A toy drone's camera needs a housing, closed above by a lid. The origin is the lens head's tilt axis, x points to the rear, and the lid's underside is 6 mm up.

- Lens head: 11 mm wide, 9.2 mm high, with 3 mm pivots reaching y = ±8. Its front is 5 mm ahead of the axis, and a round lens boss, 8 mm across, reaches 7.5 mm ahead. It is dropped in from above. A 1 mm thick O-ring on each pivot must be squeezed to hold the tilt. The head must stop at 60° down.
- Recorder board: 20 mm wide, x = 9 to 38, underside at −2.3 mm, with a chip 1.2 mm deep below. It gives off 0.8 W.
- Screws, 1.7 × 6 mm, come from below at (15, ±6.8) through the board into two bosses of the lid, which reach down to the board.
- Two tongues of the lid, 3 mm wide, reach down to 1.6 mm above the axis, one over each pivot, and hold the head down.
- An 11 × 1 mm memory card leaves at the rear, between −1 and 0 mm.
- Three 0.9 mm wires enter from one side at x = 28.
- Nothing lower than −9 mm; the floor is near in a landing.
- 60,000 a year.

All its contents go in from above, so the housing is an open tub, 45 × 24 × 13.3 mm, injection moulded in ABS with 1.1 mm walls. Its underside is 7.3 mm below the axis.

Two cheeks stand 12.6 mm apart. That leaves 0.8 mm on each side of the head, so the 1 mm O-rings are squeezed by a fifth. The pivot slots are 3.2 mm wide and open upward, so the head drops in without springing the cheeks.

The floor between the cheeks is cut away as far as 1.7 mm behind the axis. The head's underside meets that edge at 60°, because 1.73 sin 60° + 6.2 cos 60° = 4.6 mm, half its height. The stop costs no extra piece.

Two bosses and two rear ledges carry the board clear of its chip. The screw heads sink into wells, so they don't stick out below. Only the tilted lens boss does: at 60° it reaches 7.5 sin 60° + 4 cos 60° = 8.5 mm below the axis, within the 9 mm allowed. Thirty 1.3 mm holes vent the board's heat, and notches in the rim pass card and wires.

The part in build123d (millimetres):

```python
"""Camera shell. A vented tub with two cheeks for the lens head.

The brief's origin, the tilt axis, is at x = -26, z = 19.3 here.
"""

import math
from build123d import *

DRAFT, FINE_DRAFT = 1, 0.6
WALL = 1.2
CLEAR_D = 1.9
BOX_Z = 26.5
CAMERA_FRONT, CAMERA_REAR, CAMERA_WIDTH, CAMERA_Z, CAMERA_WALL = -31, 14, 24, 12, 1.1
CAMERA_RIM = BOX_Z - WALL
CAMERA_SCREWS = [(-11, y) for y in (-6.8, 6.8)]
TILT_X, TILT_Z, TILT_RANGE = -26, CAMERA_Z + 7.3, 60
HEAD_WIDTH = 11
HEAD_HEIGHT = 9.2
TRUNNION_D, TRUNNION_END, CHEEK_GAP, CHEEK_END = 3, 8, 0.8, -21
RECORDER_REAR = 12
RECORDER_WIDTH = 20
RECORDER_Z = CAMERA_Z + 5
CARD = (15, 11, 1)  # microSD
CARD_Z = RECORDER_Z + 1.3
CAMERA_LEAD_X, CAMERA_LEAD_Z = 2, CAMERA_Z + 10.5


def lean(height, draft=DRAFT):
    """How far a drafted wall moves over that height."""
    return height * math.tan(math.radians(draft))


def level(z):
    return Plane.XY.offset(z)


def tapered(sketch, z, height, draft=DRAFT):
    """The sketch set at z and extruded by height (negative: downward), narrowing by the draft."""
    solids = []
    for face in sketch.faces():
        solid = Solid.extrude_taper(face if face.normal_at().Z > 0 else -face, (0, 0, abs(height)), draft)
        solids.append((solid if solid.center().Z * height > 0 else solid.mirror(Plane.XY)).translate((0, 0, z)))
    return Compound(solids)


def polygon(points, corner=0):
    anticlockwise = sum(a[0] * b[1] - a[1] * b[0] for a, b in zip(points, points[1:] + points[:1])) > 0
    with BuildSketch() as outline:
        Polygon(*(points if anticlockwise else points[::-1]), align=None)
        if corner:
            fillet(outline.vertices(), corner)
    return outline.sketch


def oblong(x0, x1, y0, y1, corner=0):
    return polygon([(x0, y0), (x1, y0), (x1, y1), (x0, y1)], corner)


def discs(points, d):
    with BuildSketch() as outline:
        with Locations(*points):
            Circle(d / 2)
    return outline.sketch


CHEEK_Y = HEAD_WIDTH / 2 + CHEEK_GAP
CAMERA_FLOOR = CAMERA_Z + CAMERA_WALL
FLOOR_EDGE = TILT_X + (HEAD_HEIGHT / 2 - (TILT_Z - CAMERA_FLOOR) * math.cos(math.radians(TILT_RANGE))) / math.sin(math.radians(TILT_RANGE))
SLOT_HALF = TRUNNION_D / 2 + 0.1
CARD_SLOT_HALF = CARD[1] / 2 + 0.5


def camera_outline(inset=0):
    return oblong(CAMERA_FRONT + inset, CAMERA_REAR - inset, inset - CAMERA_WIDTH / 2, CAMERA_WIDTH / 2 - inset, 2 - inset)


def camera_room():
    """All that the shell's core forms: the tub, the gap between the cheeks and the notches in the rim."""
    depth = CAMERA_FLOOR - CAMERA_RIM
    with BuildSketch() as plan:
        add(camera_outline(CAMERA_WALL))
        add(oblong(CAMERA_FRONT, CHEEK_END, -CHEEK_Y - CAMERA_WALL, CHEEK_Y + CAMERA_WALL), mode=Mode.SUBTRACT)
    gap = CHEEK_Y + lean(CAMERA_RIM - TILT_Z, FINE_DRAFT)
    with BuildPart() as room:
        add(tapered(plan.sketch, CAMERA_RIM, depth, FINE_DRAFT))
        add(tapered(oblong(CAMERA_FRONT - 1, CHEEK_END + 1, -gap, gap), CAMERA_RIM, depth, FINE_DRAFT))
        with BuildSketch(level(CAMERA_FLOOR)):
            add(oblong(CAMERA_FRONT - 0.8, FLOOR_EDGE, -gap + lean(-depth, FINE_DRAFT), gap - lean(-depth, FINE_DRAFT)))
        extrude(amount=-CAMERA_WALL)
        with BuildSketch(Plane.XZ):
            with Locations((TILT_X, TILT_Z)):
                Circle(SLOT_HALF)
            Polygon((TILT_X - SLOT_HALF, TILT_Z), (TILT_X + SLOT_HALF, TILT_Z), (TILT_X + SLOT_HALF + 0.1, CAMERA_RIM), (TILT_X - SLOT_HALF - 0.1, CAMERA_RIM), align=None)
        extrude(amount=TRUNNION_END, both=True)
        add(tapered(oblong(CAMERA_REAR - 3, CAMERA_REAR + 1, -CARD_SLOT_HALF, CARD_SLOT_HALF), CAMERA_RIM, CARD_Z - 0.3 - CAMERA_RIM))
        add(tapered(oblong(CAMERA_LEAD_X - 2.2, CAMERA_LEAD_X + 2.2, -CAMERA_WIDTH / 2 - 1, -CAMERA_WIDTH / 2 + 3), CAMERA_RIM, CAMERA_LEAD_Z - 1 - CAMERA_RIM))
    return room.part


CAMERA_SCREW_Z = RECORDER_Z - 1


def camera_wells():
    return tapered(discs(CAMERA_SCREWS, 3.8), CAMERA_Z, CAMERA_SCREW_Z - CAMERA_Z)


with BuildPart() as shell:
    add(tapered(camera_outline(), CAMERA_RIM, CAMERA_Z - CAMERA_RIM, FINE_DRAFT))
    fillet(shell.edges().group_by(Axis.Z)[0], 0.6)
    add(camera_room(), mode=Mode.SUBTRACT)
    add(tapered(discs(CAMERA_SCREWS, 5.8), CAMERA_FLOOR, RECORDER_Z - CAMERA_FLOOR))
    for side in (1, -1):  # ledges under the recorder's rear end
        add(tapered(oblong(RECORDER_REAR - 4, RECORDER_REAR - 3, *sorted((side * (RECORDER_WIDTH / 2 - 1.5), side * (CAMERA_WIDTH / 2 - 0.6)))), CAMERA_FLOOR, RECORDER_Z - CAMERA_FLOOR))
    add(camera_wells(), mode=Mode.SUBTRACT)
    with Locations(*CAMERA_SCREWS):
        Cylinder(CLEAR_D / 2, 2 * RECORDER_Z, mode=Mode.SUBTRACT)
    with BuildSketch(level(CAMERA_Z)):
        with Locations((2.5, 0)), GridLocations(3, 3.4, 6, 5):
            Circle(0.65)
    extrude(amount=CAMERA_WALL, mode=Mode.SUBTRACT)

result = shell.part
```
